This post joins the low sill of a platform cart to the main beam above it, and holds the sheet skirt and the doors. The cart has eight, and we build 120 carts a year, so 960.

Measure from the top of the sill, which is 40 mm wide. The main beam's underside is 255 mm up. The post's outer face is flush with the sill and the beam. Skirts and doors, 2 mm thick each, lie against it and have holes for M6 screws at 110 and 240 mm. Nobody can reach behind the post to hold a nut.

At some posts a 40 mm wide bearer for the battery butts against the inner face, 40 mm in from the outer one, between 10 and 80 mm up. With the battery drawn out it pulls down with about 2 kN. Dry indoor use.

The load hardly matters here: 2 kN on the 630 mm² or so left beside a screw hole is 3 MPa. What sets the section is the screws. With no access from behind, the M6 threads have to be in the post itself, and a 5 mm wall gives five full turns. So I use 40 x 40 x 5 mm hollow section in S235, which is also as wide as the sill and the bearer. Where faces are flush, the weld has to fill the groove over a rounded corner, up to 7.5 mm deep, and on the outer face it is ground flush so that the sheets lie flat. The other welds lie on flat faces.

It is sawn square to 255 mm. Two holes are drilled and tapped M6 through the outer wall only, 110 and 240 mm from the lower end. Every post gets both, even where only one is used, so that there is one piece to saw and stock and only its direction to watch. The open holes also vent the tube while its ends are welded shut.

The part in CadQuery (millimetres):

```python
"""Side post. It lies along x with its middle at the origin: the lower end, on the sill, is at x = -127.5, and the outer face looks to -y."""

import cadquery as cq

HEIGHT, FLOOR_GAP = 450, 50
RIM_H = 15
FRAME_TOP = HEIGHT - RIM_H
LOW_SCREW_Z = 190
BEAM, TUBE, TUBE_WALL = 100, 40, 5  # the walls take M6 threads
SIDE_SILL_H = 30
SECTION_R = 1.5  # corner radius of hot-finished hollow sections, in walls
BEAM_LOW = FRAME_TOP - BEAM
SIDE_SILL_TOP = FLOOR_GAP + SIDE_SILL_H
SIDE_POST_LENGTH = BEAM_LOW - SIDE_SILL_TOP
DOOR_SCREW_Z = 320

SIDE_POST_MID = BEAM_LOW - SIDE_POST_LENGTH / 2

bore = (
    cq.Workplane("XY")
    .box(SIDE_POST_LENGTH, TUBE - 2 * TUBE_WALL, TUBE - 2 * TUBE_WALL)
    .edges("|X")
    .fillet((SECTION_R - 1) * TUBE_WALL)
)

holes = (
    cq.Workplane("XZ", origin=(0, -TUBE / 2, 0))
    .pushPoints([(z - SIDE_POST_MID, 0) for z in (LOW_SCREW_Z, DOOR_SCREW_Z)])
    .circle(6 / 2)
    .extrude(-(TUBE_WALL + 4))
)

result = (
    cq.Workplane("XY")
    .box(SIDE_POST_LENGTH, TUBE, TUBE)
    .edges("|X")
    .fillet(SECTION_R * TUBE_WALL)
    .cut(bore)
    .cut(holes)
)
```
